A cast cap closes the electronics of a robot's wrist joint; cement dust and splashes must stay out (IP54). Sizes lie in the sloping joint face, from the barrel's axis.

- The rim's outside is half an ellipse toward +x, reaching x 82.4 and y ±80. The sides then run back, drawn in by 1.5°, and round off with 54 mm corners.
- At the back, six cooling grooves cut into the rim: the middle four as far as x −90.7, the outermost two, at y ±42, as far as x −87.2.
- The rim is 5 mm wide at front and sides; its inner edge at the back is x −85.5.
- Four M4 screws pass at x 57.7, y ±44 and x −56.7, y ±63, through round bosses 13.6 mm across.
- The cap's screws allow 0.8 mm between the faces.
- The cap is opened for service and closed again.
- 120 a year.

Both faces are milled, so a flat gasket is enough. EPDM stands weather and alkaline cement water. At this number it is laser-cut from sheet, with no die to make.

The sheet is 1 mm thick. Closing to 0.8 mm squeezes it by 20%, enough to fill small marks in the faces.

When squeezed, the band stays about 0.5 mm inside the rim's outer edge, so that it doesn't show or catch dirt. At the back it keeps at least the same 0.5 mm inside the grooves' floors; otherwise the grooves would leave it without support.

The squeeze widens the band. Cut 0.5 mm inside the rim, it would be 4.5 mm wide and grow to 4.5 / 0.8 = 5.6 mm, which uses up the 0.5 mm. So its outer edge lies 1 mm inside the rim as seen along the barrel. Along front and sides the band is then 4 mm wide, and 5 mm when squeezed.

At the back the edge lies 2 mm inside the middle grooves. With 1 mm there, its round corners would clear the outermost grooves, where the rim narrows to 4.2 mm, by less than 0.1 mm, and the squeeze would push the rubber over them. With 2 mm they clear them by 1 mm. The band is 3.1 mm wide there and along the back, and 3.9 mm when squeezed; 3.5 mm of that lies on the rim, and the rest goes inward.

The whole outline, corners too, is stretched along x by 1 / cos 14° to suit the sloping face. A circular arc through the same front and sides would bulge 0.6 mm past the front's ellipse near x 40, y ±70, more than the 0.5 mm that the squeeze leaves.

An eye of 13.6 mm covers each boss, so the screws pass inside the sealed face. The holes are 6 mm for M4, so the rubber isn't dragged by the thread. The eyes also hold the thin band in place while the cap goes on.

CAD program (CadQuery, mm):

```python
"""Wrist gasket."""

import math
import cadquery as cq

CAP_SLANT = 14
GASKET = 1
DRAFT = 1.5


class Wrist:
    r = 80
    back = 94
    fin = 6
    wall = 5
    cap_m = 4


def sin(a):
    return math.sin(math.radians(a))


def cos(a):
    return math.cos(math.radians(a))


def tan(a):
    return math.tan(math.radians(a))


def plan(h, side=0, back=0, stretch=1):
    """Section of a barrel: round toward +x, squared off toward -x; side and back shrink it, stretch lays it on the slant, where its arcs are elliptic."""
    r, corner = h.r - side, 0.68 * h.r - side
    x = corner + back - h.back  # the middles of the rear corners, seen along the barrel
    y = (r - corner + x * sin(DRAFT)) / cos(DRAFT)
    at = lambda x, y, r, a: ((x + r * cos(a)) * stretch, y + r * sin(a))
    return (
        cq.Workplane("XY")
        .moveTo(*at(0, 0, r, -90 - DRAFT))
        .ellipseArc(r * stretch, r, -90 - DRAFT, 90 + DRAFT)
        .lineTo(*at(x, y, corner, 90 + DRAFT))
        .ellipseArc(corner * stretch, corner, 90 + DRAFT, 180)
        .lineTo(*at(x, -y, corner, 180))
        .ellipseArc(corner * stretch, corner, 180, 270 - DRAFT)
        .close()
    )


def cap_screws(h):
    """Where the four screws of a cap stand, seen along the barrel"""
    front, corner = h.r - h.wall - h.cap_m, 0.68 * h.r - h.wall
    rear = (corner + h.wall + h.fin - h.back - (corner - h.cap_m) * cos(62), h.r - h.wall - h.back * tan(DRAFT) - corner + (corner - h.cap_m) * sin(62))
    return [(round(x), side * round(y)) for x, y in ((front * cos(38), front * sin(38)), rear) for side in (1, -1)]


h = Wrist

stretch = 1 / cos(CAP_SLANT)
screws = [(x * stretch, y) for x, y in cap_screws(h)]

gasket = (
    plan(h, 1, h.fin + 2, stretch)  # room for the squeezed band to widen; 2 at the back clears the outermost grooves by 1
    .extrude(GASKET)
    .cut(plan(h, h.wall, h.wall + h.fin, stretch).extrude(GASKET))
)
gasket = gasket.union(cq.Workplane("XY").pushPoints(screws).circle(1.7 * h.cap_m).extrude(GASKET))
gasket = gasket.cut(cq.Workplane("XY").pushPoints(screws).circle(h.cap_m / 2 + 1).extrude(GASKET))

result = gasket
```
